Pressure in a cooker lifts this pin, which then locks the lid's latch. Heights are from the top of the lid, 1.5 mm thick, where the pin hangs in an 8.4 mm hole crossed by three slots 11.3 × 3.4 mm, on a flat 14 mm across. The latch bar lies at 14 to 15.5 mm; its 8.2 mm hole must be free when the pin is down and filled when it is up. The lift is 5.5 mm, ended by a silicone ring (6.3 mm bore, 2 mm thick) that closes on the lid's underside. On top stands an indicator with a 3 mm peg, 7 mm deep; ring and indicator weigh 0.9 g. It must rise well below 5 kPa, even on a weak hob while steam still escapes through the slots, and let cold air out first. Steam and food acids; 300,000 a year.

Little pressure is available, so weight decides. I choose aluminium 5052, cold headed and hard anodised against food acids. The 8 mm stem is drilled out to 5.8 mm from below, which saves 1 g. With ring and indicator 2.6 g remain: 0.026 N on the stem's 50 mm² is 0.5 kPa.

While steam still streams through the slots, a 12 mm collar catches it and helps the pin up. At rest the collar stands 0.4 mm above the lid on a small foot, so air can pass beneath it.

The top is 7 mm across and ends at 12.5 mm, 1.5 mm below the bar. Raised, it reaches 18 mm, right through the bar, with 0.6 mm of play all round. A groove 7 mm in diameter holds the stretched ring exactly 5.5 mm below the lid's underside. The wall there is only 0.6 mm, which is the price of the low weight.

The model, in CadQuery:

```python
"""Float."""

import cadquery as cq
from math import radians, tan

LID_T = 1.5
FLOAT_Z = 124
FLOAT_LIFT = 5.5
FLOAT_GAP = 1.5
BAR_Z = 138
FLOAT_D = 7
STEM_D = 8
NECK_D = 7
PEG_D = 3
PEG_DEPTH = 7
SEAL_T = 2
STEM_BORE, BORE_TOP, DRILL_POINT = 5.8, 3, 118  # the stem is hollow from below, to be light
BAFFLE_D, BAFFLE_T, BAFFLE_Z = 12, 0.7, 0.4  # the steam from the slots strikes this collar and lifts the float; air passes under it
FLOAT_H, FLOAT_SEAL_Z = BAR_Z - FLOAT_GAP - FLOAT_Z, -LID_T - FLOAT_LIFT - SEAL_T


def spun(corners):
    """A solid turned about Z from corners (radius, z)."""
    return cq.Workplane("XZ").polyline(corners).close().revolve(360, (0, 0), (0, 1))


def float_line():
    stem, body, low = STEM_D / 2, FLOAT_D / 2, FLOAT_SEAL_Z
    neck = [(stem, low), (NECK_D / 2, low), (NECK_D / 2, low + SEAL_T), (stem, low + SEAL_T)]
    foot, top = stem + 0.7, BAFFLE_Z + BAFFLE_T
    baffle = [(foot, 0), (foot, BAFFLE_Z), (BAFFLE_D / 2, BAFFLE_Z), (BAFFLE_D / 2, top), (body, top + 0.2)]
    return [(0, low - 2), (stem - 0.6, low - 2), (stem, low - 1.2), *neck, (stem, 0), *baffle, (body, FLOAT_H - 0.6), (body - 0.6, FLOAT_H),
            (PEG_D / 2 + 0.15, FLOAT_H), (PEG_D / 2 + 0.15, FLOAT_H - PEG_DEPTH), (0, FLOAT_H - PEG_DEPTH)]


bore, end = STEM_BORE / 2, FLOAT_SEAL_Z - 2
pin = spun(float_line()).cut(
    spun([(0, end), (bore, end), (bore, BORE_TOP), (0, BORE_TOP + bore / tan(radians(DRILL_POINT / 2)))])
)

result = pin
```
